This arm turns a tail rotor blade about its long axis when a control link pushes or pulls it.

- Datum: x out along the blade from the teeter axis, y sideways from the pitch axis, z along the rotor shaft.
- Blade grip: a flat seat at y = 20.5 in a slot 12.24 mm wide, open at full width from x = 37 to 56, with rounded ends 3.2 mm beyond. M4 threads at x = 42 and 51. The grip is a round barrel 46 mm across that starts at x = 22, so the slot's side walls are only 1.7 mm high.
- Link: a ball joint centred at x = 0, y = 46, on the teeter axis, so that teetering doesn't change the pitch. The ball is 12 mm long over its collars and held by an M5 screw along y.
- Hub block inside: 38 mm wide in y and 30 in z. The horn swings round it by -10 to 22 degrees.
- Link force: up to 730 N either way along z.
- Outdoors, fast vibration.
- Needed: 40 a year.

The link must act at x = 0, but the grip offers its seat only from x = 37 outward. So the horn is an L: a foot on the grip, and an arm that reaches back over the hub.

The arm is 12 mm wide and 12.22 mm thick. Where it leaves the foot, 730 N at 37 mm gives 27 N m, and over a section modulus of 299 mm³ that is 90 MPa. The ball stands 12 mm outside the arm's middle, which also twists the arm by 8.8 N m and adds 24 MPa of shear. Together they count as 99 MPa. Milled 7075 carries this with a margin for fatigue.

Its inner edge lies at y = 28. The hub block's corners reach 24.2 mm from the pitch axis, so almost 4 mm remain at any pitch angle. The outer edge at y = 40 is where the ball's collar sits. The M5 thread goes right through the arm.

The foot is also 12.22 mm thick, and is fitted to its own grip's slot with at most 0.01 mm each side. Two M4 screws through 4.5 mm holes hold the foot down, and the slot has to take the twist: 730 N at 46.5 mm from the foot's middle is 34 N m, of which the screws' friction holds only about 7 (4 kN each, friction 0.15).

A foot 12 mm thick would be too loose, with 0.12 mm each side. Each time the link's force reversed, the 19 mm long foot would rock by up to 0.7 degrees either way and the ball would move 0.6 mm, which wears the slot and works the screws loose. With the close fit the ball moves no more than 0.05 mm.

One weak spot stays open. The slot's low walls see about 400 MPa at their ends, where 7075 yields at about 500, and a force that keeps reversing would soon beat them loose again. So this horn mustn't fly yet, and the lead engineer has to choose a cure. If foot and slot ran on outward to x = 80, the walls would see about 100 MPa. But out there the grip's bearing bore would leave only 3 mm of metal under the slot, so the barrel would have to be thicker. Or the horn could be made wider, to grip the barrel's round sides as well, which isn't worked out yet.

The part in FreeCAD (millimetres):

```python
"""Tail horn."""

import FreeCAD as App
import Part
from FreeCAD import Vector

Y, Z = Vector(0, 1, 0), Vector(0, 0, 1)
CLEAR = {3: 3.4, 4: 4.5, 5: 5.5, 6: 6.6, 8: 9, 10: 11}


def drill(shape, places, d, depth, above=1):
    """Holes down along -y from their places."""
    tools = [Part.makeCylinder(d / 2, depth + above, p + Y * above, -Y) for p in places]
    return shape.cut(tools)


def slab(points, z0, z1, radius):
    """A polygon with round corners, extruded from z0 to z1."""
    corners = [Vector(x, y, z0) for x, y in points]
    solid = Part.Face(Part.makePolygon(corners + corners[:1])).extrude(Z * (z1 - z0))
    upright = [e for e in solid.Edges if e.BoundBox.ZLength > (z1 - z0) / 2]
    return solid.makeFillet(radius, upright)


BALL_BORE, BALL_HALF = 5, 6
PAD = (37, 56, 20.5)
HORN_SCREW = 4
HORN_T = 12.22
TAIL_LINK_R = 46
HORN_BACK = TAIL_LINK_R - BALL_HALF

x0, x1, y = PAD
back = HORN_BACK
arm = [(-8, back), (-8, 28), (x0, 28)]
horn_screws = [Vector(x, back, 0) for x in (x0 + HORN_SCREW + 1, x1 - HORN_SCREW - 1)]
# The place of the pitch link's ball on a grip; its screw points at the rotor's axis.
horn_ball = Vector(0, TAIL_LINK_R, 0)

part = slab([(x0, y), (x1, y), (x1, back), *arm], -HORN_T / 2, HORN_T / 2, HORN_SCREW / 2 + 0.2)  # fitted to its own grip's slot, at most 0.01 each side
part = drill(part, horn_screws, CLEAR[HORN_SCREW], back - y + 1)
part = drill(part, [horn_ball - Y * BALL_HALF], BALL_BORE, 40)

result = part.removeSplitter()
Part.show(result)
```
